Twenty thousand of these are needed a year, one for each robotic mower, as the grip by which the owner turns the cutting-height screw. From the panel's top face, the steel screw stands 10.5 mm high and 8 mm across, with two flats 6.4 mm apart from 1 mm upward and an M4 thread in its end. An O-ring round the screw lies in a panel recess 11.2 mm across, which the part must cover. Scale marks on the panel begin at a radius of 20.5 mm and must stay readable, and a lid closes 20 mm above the panel. The screw and the cutting unit on it hang from this part with up to 50 N, and the hand may apply 2 N m at the end of travel, with wet or gloved fingers.

The flats decide the material. At 2 N m they push with 2,000 / 3.2 = 625 N on each side, which over half a flat 9 mm long is about 29 MPa on average and twice that at the edge. PA6-GF30 takes this, and it moulds the whole shape in one shot.

I make the grip 40 mm across, almost out to the scale marks, with twelve flutes for wet fingers. A shallow groove in the top points at the scale. The skirt starts 0.5 mm above the panel so that it doesn't scrape.

The inside is hollow, which keeps the walls near 2.5 to 4 mm. A central boss of about 14 mm holds the bore and flats. Its foot stands on the panel, carries the hanging weight and covers the O-ring's recess. The 2.5 mm top rests on the screw's end and takes the M4 screw, whose head stays below the lid.

The part in build123d (millimetres):

```python
"""Height knob, about the screw's axis. z runs up from the ground under the mower; the panel's top face lies at CONSOLE_Z."""

from math import cos, radians, tan
from build123d import *

THIN = 2.5
DRAFT = 1.0
LEAST_DRAFT = 0.6
SHELL_DRAFT = 2.0
CONSOLE_Z = 222
GUIDE_D = 14
SCREW_NECK = 8
SCREW_FLAT = 0.8
KNOB_D = 40
KNOB_H = 13
KNOB_FLUTES = 12
SCREW_TOP = CONSOLE_Z + KNOB_H - THIN


def slope(height, angle=DRAFT):
    return abs(height) * tan(radians(angle))


def oblong(x0, x1, y0, y1, r=0):
    return [(x0, y0, r), (x1, y0, r), (x1, y1, r), (x0, y1, r)]


def outline(corners, z=0, grow=0, plane=Plane.XY):
    """A sketch through corners (x, y, radius), z above its plane and grown all round by grow."""
    points = [Vector(c[0], c[1], z) for c in corners]
    hand = 1 if sum(a.cross(b).Z for a, b in zip(points, points[1:] + points[:1])) > 0 else -1
    bends = []
    for k, corner in enumerate(corners):
        into, out = (points[k] - points[k - 1]).normalized(), (points[(k + 1) % len(points)] - points[k]).normalized()
        tip = points[k] + (into + out).cross(Vector(0, 0, hand)) * (grow / (1 + into.dot(out)))
        if len(corner) < 3 or not corner[2]:
            bends.append([tip])
            continue
        r = max(corner[2] + (grow if into.cross(out).Z * hand > 0 else -grow), 0.4)
        half = radians(into.get_angle(out)) / 2
        bends.append([tip - into * r * tan(half), tip + (out - into).normalized() * (r / cos(half) - r), tip + out * r * tan(half)])
    edges = []
    for bend, after in zip(bends, bends[1:] + bends[:1]):
        if len(bend) > 1:
            edges.append(Edge.make_three_point_arc(*bend))
        edges.append(Edge.make_line(bend[-1], after[0]))
    return Face(Wire(edges)).transform_shape(plane.reverse_transform)


def walls(corners, z0, z1, grow=0, draft=DRAFT, plane=Plane.XY):
    """The two sketches of a drafted prism: at its size at z0, and narrowing toward z1."""
    return [outline(corners, z0, grow, plane), outline(corners, z1, grow - slope(z1 - z0, draft), plane)]


class Peg(BasePartObject):
    """A round boss or core pin along z: d across at z0, narrowing toward z1."""

    def __init__(self, d, z0, z1, draft=LEAST_DRAFT, mode=Mode.ADD):
        base = Plane((0, 0, z0), x_dir=(1, 0, 0), z_dir=(0, 0, z1 - z0))
        height = abs(z1 - z0)
        solid = Solid.make_cone(d / 2, d / 2 - slope(height, draft), height, base) if draft else Solid.make_cylinder(d / 2, height, base)
        super().__init__(solid, mode=mode)


class Web(BasePartObject):
    """A drafted rib or pad on the plan x0..x1, y0..y1 at z0, narrowing toward z1."""

    def __init__(self, x0, x1, y0, y1, z0, z1, r=0, draft=LEAST_DRAFT, mode=Mode.ADD):
        ends = walls(oblong(x0, x1, y0, y1, r), z0, z1, draft=draft)
        super().__init__(Solid.make_loft([f.outer_wire() for f in ends], ruled=True), mode=mode)


top = CONSOLE_Z + KNOB_H
with BuildPart() as knob:
    Peg(KNOB_D, CONSOLE_Z + 0.5, top, SHELL_DRAFT)
    fillet(knob.edges().group_by(Axis.Z)[-1], 1.5)
    with PolarLocations(KNOB_D / 2 + 3, KNOB_FLUTES, start_angle=180 / KNOB_FLUTES):
        Peg(9, top + 1, CONSOLE_Z, SHELL_DRAFT, Mode.SUBTRACT)
    Peg(KNOB_D - 7, CONSOLE_Z, SCREW_TOP, SHELL_DRAFT, Mode.SUBTRACT)
    Peg(GUIDE_D + 0.5, SCREW_TOP, CONSOLE_Z)
    with BuildPart(mode=Mode.SUBTRACT):
        Peg(SCREW_NECK + 0.1, SCREW_TOP, CONSOLE_Z, -LEAST_DRAFT)
        with PolarLocations(0, 2):
            Web(SCREW_NECK / 2 - SCREW_FLAT + 0.05, SCREW_NECK, -SCREW_NECK, SCREW_NECK, SCREW_TOP, CONSOLE_Z + 1.5, mode=Mode.SUBTRACT)
    Web(-0.6, 0.6, 8, KNOB_D / 2 - 3, top, top - 0.4, mode=Mode.SUBTRACT)  # pointer
    with Locations((0, 0, top)):
        Hole(2.25, THIN)

result = knob.part
```
